When our spraying drone is folded for the road, something has to hold each front arm against the frame. That's this part. The arm should push in and pull out by hand.

Take the flat outer face of the frame's side beam as datum. Two M4 threads sit in it, 36 mm apart on a line along the arm. The folded arm's axis passes 83 mm out from the face and 88 mm below that line. There the arm wears a 55 mm collar, and a rubber liner 5 mm thick and 24 mm wide goes round it, bonded into your part. The arm isn't quite parallel to the face: it runs outward at 4.5° toward its tip, and the liner's bore flares at both ends to suit. The arm swings in from outside.

The arm weighs about 6 kg, and half a g sideways on the road puts about 120 N on the clip. Expect sun, mud and farm chemicals. Yearly need: 60,000.

The arm enters from outside, so the jaw is a C that opens away from the beam. Its bore is 65 mm to take the liner, with a 5.5 mm wall, which the stem's pockets thin to about 4 mm between the ribs. The hard opening is about 58 mm, wider than the 55 mm collar, so only the rubber lips are squeezed when the arm snaps in. Whether they hold 120 N is to be tested.

Glass-filled nylon is stiff enough for the long reach and moulds in one shot. The stem up to the beam has a 3 mm web in the middle and ribs round its edge. Solid, it would be 24 mm thick and would sink and warp.

The foot is 48 x 20 mm and 5 mm thick. A 120 N pull, 88 mm below the screws, pries on its far edge 10 mm away, which puts about 0.6 kN on each screw. The screw holes lie across the mould's draw, so they are drilled afterwards.

CAD program (CadQuery, mm):

```python
"""Front clip. x = 0 is the beam's outer face and z = 0 the height of the arm's axis; z points down, so the screws lie at z = -88."""

import math
import cadquery as cq

DRAFT = 1.0
FRAME_SIDE = 6.0
STANDOFF = 36  # side wall to hinge bolt
FOLDED = -85.5
ARM_V = 28
COLLAR_D = 55
CLIP_Y = -162
CLIP_W, CLIP_WALL, CLIP_FOOT, CLIP_SCREW, CLIP_LIP, LINER_T = 24, 5.5, 5, 18, 3, 5


def tan(degrees):
    return math.tan(math.radians(degrees))


def sketch(points):
    """A closed outline through corners (x, z)."""
    return cq.Wire.makePolygon([(x, 0, z) for x, z in points], close=True)


def mirrored(points):
    """Closes an outline about its x axis."""
    return [*points, *((x, -z) for x, z in points[::-1] if z)]


def drafted(outline, depth, taper):
    """A sharp-cornered prism toward -y that narrows by the taper."""
    end = outline.offset2D(-depth * tan(taper), "intersection")[0]
    return cq.Workplane(obj=cq.Solid.makeLoft([outline, end.translate(cq.Vector(0, -depth, 0))], True))


def rod(start, along, length, d, taper):
    """A round boss or bore that narrows by the taper."""
    return cq.Workplane(obj=cq.Solid.makeCone(d / 2, d / 2 - length * tan(taper), length, cq.Vector(*start), cq.Vector(*along)))


def clip_jaw():
    """The folded tube's centre, out from the side beam."""
    slant = math.radians(FOLDED + 90)
    return STANDOFF + FRAME_SIDE + ARM_V / math.cos(slant) - CLIP_Y * math.tan(slant)


def clip_mouth(jaw):
    r = COLLAR_D / 2
    lip = jaw + math.sqrt(r**2 - (r - CLIP_LIP) ** 2) - 0.2
    return sketch(mirrored([(jaw + 4, 0), (lip, r - CLIP_LIP - 0.3), (lip + 8, r + 13), (jaw + 45, r + 13)]))


foot = -88  # how far the side beam lies from the folded tube, along the hinge bolt
jaw, r, half = clip_jaw(), COLLAR_D / 2 + LINER_T, CLIP_W / 2
stem = sketch([(0.4, foot - 9), (17, foot - 9), (24, -r - 14), (jaw - 17, 4 - r), (jaw - r, 9), (10, -r + 20), (0.4, foot + 9)])

# the pocket's floor, as a thin plate with rounded corners
floor = (
    cq.Workplane("XZ")
    .add(stem.offset2D(-3, "intersection")[0])
    .toPending()
    .extrude(1)
    .moveTo(jaw, 0)
    .circle(r + CLIP_WALL - 1.3)
    .cutBlind(1)
    .moveTo(0, foot - 10)
    .rect(CLIP_FOOT - 0.3, 10 - foot, centered=False)
    .cutBlind(1)
    .edges("|Y")
    .fillet(1.2)
    .translate((0, -1.5, 0))
)
pocket = drafted(floor.faces(">Y").wires().val(), half, -DRAFT).faces(">Y").edges().fillet(1)

foot_plate = sketch([(0, foot - 10), (CLIP_FOOT + 0.1, foot - 10), (CLIP_FOOT + 0.1, foot + 10), (0, foot + 10)])

# one half of the clip, mirrored about its middle plane
clip = (
    drafted(stem, half, DRAFT)
    .union(rod((jaw, 0, 0), (0, -1, 0), half, 2 * (r + CLIP_WALL), DRAFT))
    .cut(rod((jaw, 0, 0), (0, -1, 0), half, 2 * r, -DRAFT))
    .cut(drafted(clip_mouth(jaw), half, -DRAFT))
    .cut(pocket)
    .union(drafted(foot_plate, CLIP_SCREW + 6, 0.5))
    .mirror("XZ", union=True)
)

screws = (
    cq.Workplane("YZ", origin=(0, 0, foot))
    .pushPoints([(-CLIP_SCREW, 0), (CLIP_SCREW, 0)])
    .circle(4.5 / 2)
    .extrude(CLIP_FOOT + 1)
)

result = clip.cut(screws)
```
